We need a fan that turns clockwise, seen from the outlet, in a duct of 188 mm radius at its narrowest. It must give 235 N at 10,100 rpm for minutes at most, and 355 N at 12,400 rpm for seconds, from a motor with 13 N m peak.

Datum: the motor's end face, Z with the air. The motor's bell is 104 mm across and reaches back to z = -32. It offers a pilot of 19.98 mm, 3.5 high, and six M5 threads on a 34 mm circle. Six 12 mm cooling holes lie at radius 35. A 2 mm clamp plate and button heads, 2.75 mm high, go on top of the hub. A fixed guard stands at z = 11, and fixed vanes begin at z = -41.

It runs outdoors behind a 10 mm mesh. Our need is 200 a year, and they must be alike enough to balance by light trimming.

Tip speed and repeatability decide this one. At 12,400 rpm the tips run at 242 m/s, and a blade of about 13 g pulls on its root with 0.013 x 0.115 x 1,299² = 2.5 kN. Glass-filled nylon carries that at low mass, and a mould makes 200 like pieces a year where milling twisted blades would cost machine time on each.

Seven blades end at radius 186 mm, 2 mm inside the duct's narrowest place. Pitch falls from 28 degrees near the hub to 12.5 at the tip, because the speed rises outward. Each blade widens from 32 to 45 mm as it runs into the hub, to spread the root's load.

The hub is a 4 mm disc with a skirt that reaches back 26 mm round the motor, 1.5 mm clear of it. That gives the blades a deep root without adding length. Six 14 mm holes let cooling air through.

The mould parts along the blades' mean surface, and the skirt's draft changes sides there, so nothing is undercut. The 20 mm pilot bore is reamed afterwards.

CAD program (build123d, mm):

```python
"""Cw fan."""

import math
from build123d import *

def tan(angle):
    return math.tan(math.radians(angle))


UP = (Align.CENTER, Align.CENTER, Align.MIN)
DOWN = (Align.CENTER, Align.CENTER, Align.MAX)
FAN_PCD = 34
FAN_PILOT = 20
FAN_HUB_T = 4
FAN_R, BLADES, SKIRT_R, SKIRT_H = 186, 7, (53.5, 57.9), 26  # number of the blades, and section of the skirt
BLADE = ((67, 32, 28, 4.3, 2.4), (90, 35, 24.5, 3.8, 1.4), (135, 32, 17.5, 2.9, 1.1), (188, 23, 12.5, 2, 1.1))  # radius, width, pitch angle, thickness, edge
BLADE_Z = -6.2
BLADE_FOOT = (45, 29, 10, 3)  # its section in the skirt, into which it runs out in a fillet, longest at the edges
BLADE_SPANS = (((50, *BLADE_FOOT), (54, *BLADE_FOOT)), ((54, *BLADE_FOOT), (58, 36, 29, 6, 3), BLADE[0]), BLADE)  # foot, fillet, blade


def drill(at, along, diameter, depth, tip=False):
    """A hole in the part being built, from a point along a direction; a blind one ends in the drill's point."""
    with Locations(Plane(at, z_dir=along)):
        Cylinder(diameter / 2, depth, align=UP, mode=Mode.SUBTRACT)
        if tip:
            with Locations((0, 0, depth)):
                Cone(diameter / 2, 0, diameter / 2 / tan(59), align=UP, mode=Mode.SUBTRACT)


def mirrored(piece, hand):
    """The piece itself for hand 1, its mirror image across XZ for hand -1."""
    with BuildPart() as part:
        add(piece)
        if hand < 0:
            mirror(about=Plane.XZ, mode=Mode.REPLACE)
    return part.part


def camber(width, pitch, share):
    """y and z on a blade's mean line, so far back from the leading edge, which is toward +Y; the air leaves along +Z."""
    y = (0.5 - share) * width
    return y, BLADE_Z - y * tan(pitch) - 0.16 * width * share * (1 - share)


def aerofoil(radius, width, pitch, thickness, edge):
    def face(side):
        shares = (0, 0.05, 0.15, 0.35, 0.6, 0.8, 1)
        return [Vector(camber(width, pitch, s)) + (0, side * (edge / 2 + (thickness - edge) * 1.3 * math.sqrt(s) * (1 - s))) for s in shares]

    with BuildSketch(Plane.YZ.offset(radius)) as section:
        with BuildLine():
            upper, lower = Spline(*face(1)), Spline(*face(-1))
            Line(upper @ 0, lower @ 0)
            Line(upper @ 1, lower @ 1)
        make_face()
    return section.sketch


def under_blade():
    """The room between a blade's mean surface and the mould's parting."""
    def section(radius, width, pitch, *_):
        with BuildSketch(Plane.YZ.offset(radius)) as face:
            with BuildLine():
                top = Spline(*[camber(width, pitch, s) for s in (-0.03, 0.15, 0.35, 0.6, 0.8, 1.03)])
                Polyline(top @ 1, ((top @ 1).X - 1, -SKIRT_H - 5), ((top @ 0).X + 2, -SKIRT_H - 5), top @ 0)
            make_face()
        return face.sketch

    with BuildPart() as part:
        for stations in BLADE_SPANS:
            loft([section(*station) for station in stations])
    return part.part


hand = -1
reamed = True

with BuildPart() as blade:
    for stations in BLADE_SPANS:
        loft([aerofoil(*station) for station in stations])
    Cylinder(FAN_R, 4 * SKIRT_H, rotation=(0, 0, 180), mode=Mode.INTERSECT)
height = SKIRT_H + FAN_HUB_T
with BuildPart() as part:
    with Locations((0, 0, FAN_HUB_T)):
        Cone(SKIRT_R[1] + 0.4 + height * tan(1), SKIRT_R[1] + 0.4, height, rotation=(0, 0, 180 / BLADES), align=DOWN)
    with PolarLocations(0, BLADES):
        add(under_blade(), mode=Mode.SUBTRACT)  # there the skirt draws the other way
    with Locations((0, 0, FAN_HUB_T)):
        Cone(SKIRT_R[1] - height * tan(1), SKIRT_R[1], height, rotation=(0, 0, 180 / BLADES), align=DOWN)
    with PolarLocations(0, BLADES):
        add(blade.part)
    split(bisect_by=Plane.XY.offset(FAN_HUB_T), keep=Keep.BOTTOM)
    with Locations(Rot(0, 0, 180 / BLADES)):
        Cone(SKIRT_R[0] + 2 * SKIRT_H * tan(1), SKIRT_R[0], 2 * SKIRT_H, align=DOWN, mode=Mode.SUBTRACT)
    fillet(part.edges().filter_by(GeomType.CIRCLE).filter_by_position(Axis.Z, -0.01, 0.01), 1.5)
    with BuildSketch():
        Circle(FAN_PILOT / 2 - 0.25)
        with PolarLocations(FAN_PCD / 2, 6):
            Circle(5.5 / 2)
        with PolarLocations(38, 6, 30):
            Circle(7)  # cooling air for the motor
    extrude(amount=FAN_HUB_T, taper=-1, mode=Mode.SUBTRACT)
    if reamed:
        drill((0, 0, 0), (0, 0, 1), FAN_PILOT, FAN_HUB_T)

result = mirrored(part.part, hand)
```
